Drawer slides in a tool cabinet need uprights to be riveted to, two on each side. Datum: z from the upright's lower seat, x from the slide's mounting face toward the cabinet wall, y rearward from the line of rivets.

- The seats on base and ceiling are 636.2 mm apart; the wall is at x 40.2.
- Five slides, fixed by 4 mm blind rivets at z 130.9 and every 107 mm above.
- Flanges of the cabinet's top and bottom, about 36 mm high, cover the wall at both ends.
- 4 mm pins at x 20, y 28 place both ends for welding.
- One full drawer out pushes the front upright down with 213 N and lifts the rear one with 113 N. Each full, shut drawer adds 49 N to the front one.
- One part must serve all four positions, left and right.
- Powder-coated surroundings, oil.
- 24,000 a year.

Left and right uprights become one part if it can be turned end for end. The slides' heights aren't symmetrical, so I pierce ten holes at 53.5 mm, half the drawer pitch; five are used either way up.

The section is a Z in 0.76 mm DC01. A 23 mm flange faces the slide, a web bridges the 40 mm to the wall, and a 15 mm flange is spot welded there. The full section stops short of the flanges of top and bottom. Only the web goes on, as a neck 25 mm wide, and ends in 20 mm feet with a 4 mm hole for the placing pin.

At 24,000 a year it comes from a progressive die. The rivet holes are 4.3 mm to leave room for powder coat. The necks are the slimmest part when a drawer is slammed against its out-stop, so that should be tried on samples.

The model, in CadQuery:

```python
"""Slide carrier. z = 0 is at mid-height, 318.1 mm above the lower seat."""

import cadquery as cq

SHEET = 0.76
HEAVY = 2.28
BEND_R = 1  # inside radius
RELIEF = 2.5
LAP = 15
FOOT = 20
COAT = 0.1  # holes for locks and rivets are cut larger by the powder coat on each edge
WIDTH = 615
POST = 38
TRAY = 640
HALF = WIDTH / 2
INSIDE, JAMB = HALF - SHEET, HALF - POST
CEILING = TRAY - SHEET
SKIRT = 36  # side flanges of top and bottom
CARRIER_X = JAMB - 3
CARRIER_W, CARRIER_WEB, CARRIER_NECK = 23, 15, 25
PILOT_D, PILOT_X, PILOT_Y = 4, 20, 28  # pins through top, bottom and both feet place a carrier for welding
CARRIER_Z = (SHEET + HEAVY + CEILING) / 2
DRAWERS = 5
PITCH = 107
RIVET_HOLE = 4.1

Nearest = cq.selectors.NearestToPointSelector

wall, web, end = INSIDE - SHEET - CARRIER_X, CARRIER_WEB, CEILING - SHEET - CARRIER_Z
reach = TRAY - SKIRT - RELIEF - CARRIER_Z

# Z section whose web runs on past the skirts and ends in feet
section = (
    cq.Workplane("XY")
    .workplane(offset=-reach)
    .polyline([
        (wall, web + LAP),
        (wall, web),
        (0, web),
        (0, web - CARRIER_W),
        (SHEET, web - CARRIER_W),
        (SHEET, web - SHEET),
        (wall + SHEET, web - SHEET),
        (wall + SHEET, web + LAP),
    ])
    .close()
    .extrude(2 * reach)
    .edges(Nearest((wall, web, 0)) + Nearest((SHEET, web - SHEET, 0)))
    .fillet(BEND_R)
    .edges(Nearest((wall + SHEET, web - SHEET, 0)) + Nearest((0, web, 0)))
    .fillet(BEND_R + SHEET)
)

neck = (
    cq.Workplane("YZ")
    .workplane(offset=PILOT_X - CARRIER_NECK / 2)
    .polyline([
        (web + FOOT, -end),
        (web, -end),
        (web, end),
        (web + FOOT, end),
        (web + FOOT, end + SHEET),
        (web - SHEET, end + SHEET),
        (web - SHEET, -end - SHEET),
        (web + FOOT, -end - SHEET),
    ])
    .close()
    .extrude(CARRIER_NECK)
    .edges("|X").edges(">>Y[1]")
    .fillet(BEND_R)
    .edges("|X").edges("<Y")
    .fillet(BEND_R + SHEET)
)

rivet_holes = (  # the holes suit either end up
    cq.Workplane("YZ")
    .rarray(1, PITCH / 2, 1, 2 * DRAWERS)
    .circle(RIVET_HOLE / 2 + COAT)
    .extrude(SHEET)
)

pilot_holes = (
    cq.Workplane("XY")
    .center(PILOT_X, PILOT_Y)
    .circle(PILOT_D / 2)
    .extrude(end + 2 * SHEET, both=True)
)

result = section.union(neck).cut(rivet_holes).cut(pilot_holes)
```
